An air cylinder swings the thigh of a leg brace and needs a fixed point in front of the hip, on a round housing 80 mm across and 24 mm wide. From the hip axis that point lies 82 mm forward and 49 mm up, where a fork with a 6.4 mm slot, 17.5 mm deep below its 6 mm pin, pushes with 626 N or pulls with 598 N, up to 32° off the vertical, and pivots at every step. The housing's rim has pairs of M4 threads 14° above and 12° below straight forward, 5.5 mm either side of its middle, and one M5 thread in the middle 43° above; another piece occupies the rim from 50.5° upward. When the wearer sits, the thigh's socket swings up in front of the rim, 50 mm from the hip axis. Six are wanted a year.

Push and pull alternate, so the foot must be held down at both its ends. The foot therefore runs along the rim from 50° above to 19.5° below straight forward, 8 mm thick. Four countersunk M4 screws sit low in it, where the thigh's socket passes 2 mm in front of the foot, and an M5 cap screw goes through the heel in a 10 mm counterbore.

The arm is 22 mm wide at the foot and tapers to a 6 mm tongue, which begins 18 mm from the pin, just beyond the fork's slot. There it is 16.4 mm deep, and 626 N × 18 mm gives about 42 MPa. The eye has a 7 mm radius and is reamed to 8 mm for a lined bush, since the fork pivots at every step.

It is milled from 7075 from both sides, with 4.2 mm at the inside corner, and anodised.

The part in CadQuery (millimetres):

```python
"""Hip lever. Screws below its root and one through it hold it against push and pull.
The origin is on the hip axis: x runs backward, y up, z along the axis. Angles count from the back, over the top, so that 180 is straight forward."""

from math import acos, atan2, cos, degrees, hypot, radians, sin
import cadquery as cq

HIP_PIN = (-82, 49)  # from the hip axis
CLEAR = {4: 4.5, 5: 5.5}
SINK = {4: 9.1}  # for ISO 10642 heads
ROD_PIN = 6  # at the cylinder's other end; the lever's fork has the same pin
TONGUE = 6
EYE_R = 7
BUSH_WALL = 1
HOUSING_D = 80
HOUSING_W = 24
LEVER_R = 48
FOOT_W = 22
ROW_Z = 5.5
FOOT_END = 7.5
ROOT_R = 4.2
LEVER_ROWS = (166, 192)
LEVER_ROOT = (130, 155)
LEVER_FLAT = 18
HEEL_ANGLE, HEEL_COUNTERBORE = 137, 10  # the M5 screw that holds the hip lever's root down


def polar(radius, angle):
    return radius * cos(radians(angle)), radius * sin(radians(angle))


def facing_out(radius, angle):
    """A workplane that faces away from the hip axis, with its x along that axis."""
    return cq.Plane(origin=(*polar(radius, angle), 0), xDir=(0, 0, 1), normal=(*polar(1, angle), 0))


def eye_tangent(pin, point, side, radius=EYE_R):
    """Where a straight flank from the point meets the eye round the pin."""
    dx, dy = point[0] - pin[0], point[1] - pin[1]
    x, y = polar(radius, degrees(atan2(dy, dx) + side * acos(radius / hypot(dx, dy))))
    return pin[0] + x, pin[1] + y


def wedge(heading, start, end, thick):
    """Seen edgewise: thick up to start, a tongue from end on."""
    flank = [(-100, thick / 2), (start, thick / 2), (end, TONGUE / 2), (200, TONGUE / 2)]
    return (
        cq.Workplane("XZ")
        .polyline([(x, -z) for x, z in flank] + flank[::-1])
        .close()
        .extrude(100, both=True)
        .rotate((0, 0, 0), (0, 0, 1), heading)
    )


# A foot on the rim, and an arm that tapers to a bushed eye.
heading = degrees(atan2(HIP_PIN[1], HIP_PIN[0]))
reach = hypot(*HIP_PIN)
first, last = LEVER_ROOT[0], LEVER_ROWS[1] + FOOT_END
roots = [polar(LEVER_R, angle) for angle in LEVER_ROOT]
flanks = [eye_tangent(HIP_PIN, root, side) for root, side in zip(roots, (1, -1))]

lever = (
    cq.Workplane("XY")
    .moveTo(*polar(HOUSING_D / 2, first))
    .lineTo(*roots[0])
    .lineTo(*flanks[0])
    .threePointArc(polar(reach + EYE_R, heading), flanks[1])
    .lineTo(*roots[1])
    .threePointArc(polar(LEVER_R, (LEVER_ROOT[1] + last) / 2), polar(LEVER_R, last))
    .lineTo(*polar(HOUSING_D / 2, last))
    .threePointArc(polar(HOUSING_D / 2, (first + last) / 2), polar(HOUSING_D / 2, first))
    .close()
    .extrude(HOUSING_W, both=True)
    .edges("|Z")
    .edges(cq.selectors.NearestToPointSelector((*roots[1], 0)))
    .fillet(ROOT_R)
    .intersect(wedge(heading, LEVER_R + 0.5, reach - LEVER_FLAT, FOOT_W))
)

eye_hole = cq.Workplane("XY").center(*HIP_PIN).circle(ROD_PIN / 2 + BUSH_WALL).extrude(TONGUE, both=True)
lever = lever.cut(eye_hole)

# For countersunk M4 screws, in a foot on the rim.
hole_depth = LEVER_R - HOUSING_D / 2 + 1
for angle in LEVER_ROWS:
    lever = (
        cq.Workplane(facing_out(LEVER_R, angle))
        .add(lever)
        .pushPoints([(ROW_Z, 0), (-ROW_Z, 0)])
        .cskHole(CLEAR[4], SINK[4], 90, depth=hole_depth)
        if False
        else lever.copyWorkplane(cq.Workplane(facing_out(LEVER_R, angle)))
        .pushPoints([(ROW_Z, 0), (-ROW_Z, 0)])
        .cskHole(CLEAR[4], SINK[4], 90, depth=hole_depth)
    )

lever = (
    lever.copyWorkplane(cq.Workplane(facing_out(2 * LEVER_R, HEEL_ANGLE)))
    .pushPoints([(0, 0)])
    .cboreHole(CLEAR[5], HEEL_COUNTERBORE, LEVER_R, depth=LEVER_R + hole_depth)
)

result = lever
```
